The coolant tray of a double-sided lapping machine needs its wall along the rear, where water-based coolant leaves two 700 mm wheels between 190 and 200 mm above the underside of the 3 mm steel tray floor. Measured from the wheel axis, the wall's outer line runs through (-150, 720), (505, 720), (755, 470), (755, -345) and (805, -345) mm; it meets the front wall at the first point and the loading bay's rim at the last, and a cabinet fills the space beyond x = 760 and y = -340 mm. The machine's guard swings across the tray with its lower edge 216 mm above the floor's underside, the floor overhangs the machine base by 249 mm on the y = 720 side, and 40 walls are needed a year.

One strip of 3 mm S235, laser-cut and folded, follows the whole line, so the only upright seams are those to the two neighbouring walls. It has two 45° bends and then a 90° bend the other way, with 3 mm inside radii. The last leg carries on 50 mm past its bend, which puts the seam on a flat where two plain edges meet, and not in the corner.

The wall is 200 mm high. That reaches the top of the gap from which the coolant flies, and leaves 16 mm under the swinging guard. Standing upright along the floor's edge, it also stiffens the 249 mm overhang, which is only 3 mm sheet. Toward the cabinet 5 mm stays free.

The steel welds directly to the floor and the other walls. Powder coating follows the welding, so that the seams are covered against the coolant too.

CAD program (FreeCAD, mm):

```python
"""Tray rear wall. x and y are measured from the wheel axis, z from the shop floor; the underside of the tray floor lies at z = 800."""

import math

import FreeCAD as App
import Part
from FreeCAD import Vector

SHEET, PLATE = 2, 3
BASE_X0 = -198
DECK = 800
LOADER_X1 = 858
LOADER_Y0 = -1058
FRONT, SIDE = BASE_X0 - SHEET, LOADER_Y0 - SHEET  # outer faces of the panels
RIM = 1000
TRAY_NOSE = -590
TRAY_X1 = LOADER_X1 + SHEET
TRAY_PLAN = [(FRONT, -900), (TRAY_NOSE, -365), (TRAY_NOSE, 365), (FRONT, 720), (505, 720), (755, 470), (755, -345),
             (TRAY_X1, -345), (TRAY_X1, SIDE), (FRONT, SIDE)]
TRAY_SEAMS = [(FRONT, -925), (-150, 720), (805, -345)]


def outline(corners):
    """A face through corners (u, v), or (u, v, radius) where they are rounded."""
    points, turns = [Vector(*corner[:2]) for corner in corners], []
    for k, (corner, point) in enumerate(zip(corners, points)):
        radius = corner[2] if len(corner) > 2 else 0
        if radius:
            back, ahead = [(points[(k + step) % len(points)] - point).normalize() for step in (-1, 1)]
            half = back.getAngle(ahead) / 2
            leg, rise = radius / math.tan(half), radius / math.sin(half) - radius
            turns.append([point + back * leg, point + (back + ahead).normalize() * rise, point + ahead * leg])
        else:
            turns.append([point])
    return joined_up(turns)


def joined_up(turns):
    """A face whose corners and three-point arcs are joined by straight lines."""
    edges = []
    for turn, following in zip(turns, turns[1:] + turns[:1]):
        if len(turn) == 3:
            edges.append(Part.Arc(*turn).toShape())
        if (following[0] - turn[-1]).Length > 1e-6:
            edges.append(Part.LineSegment(turn[-1], following[0]).toShape())
    return Part.Face(Part.Wire(edges))


def sheet_faces(path, t):
    """Both faces of a sheet folded along path, with inside radii of one thickness; t lies to the left, or to the right if negative."""
    ways = [(Vector(*b) - Vector(*a)).normalize() for a, b in zip(path, path[1:])]
    near, far = [], []
    for point, before, after in zip(path, ways[:1] + ways, ways + ways[-1:]):
        mitre = Vector(-before.y - after.y, before.x + after.x, 0) * (t / (1 + before.dot(after)))
        turn = before.cross(after).z * t
        radii = (0, 0) if abs(turn) < 1e-9 else (2, 1) if turn > 0 else (1, 2)
        near.append((*point, radii[0] * abs(t)))
        far.append((point[0] + mitre.x, point[1] + mitre.y, radii[1] * abs(t)))
    return near, far


def folded(path, t):
    near, far = sheet_faces(path, t)
    return near + far[::-1]


profile = outline(folded([TRAY_SEAMS[1], *TRAY_PLAN[4:7], TRAY_SEAMS[2]], -PLATE))
result = profile.translated(Vector(0, 0, DECK)).extrude(Vector(0, 0, RIM - DECK))
Part.show(result)
```
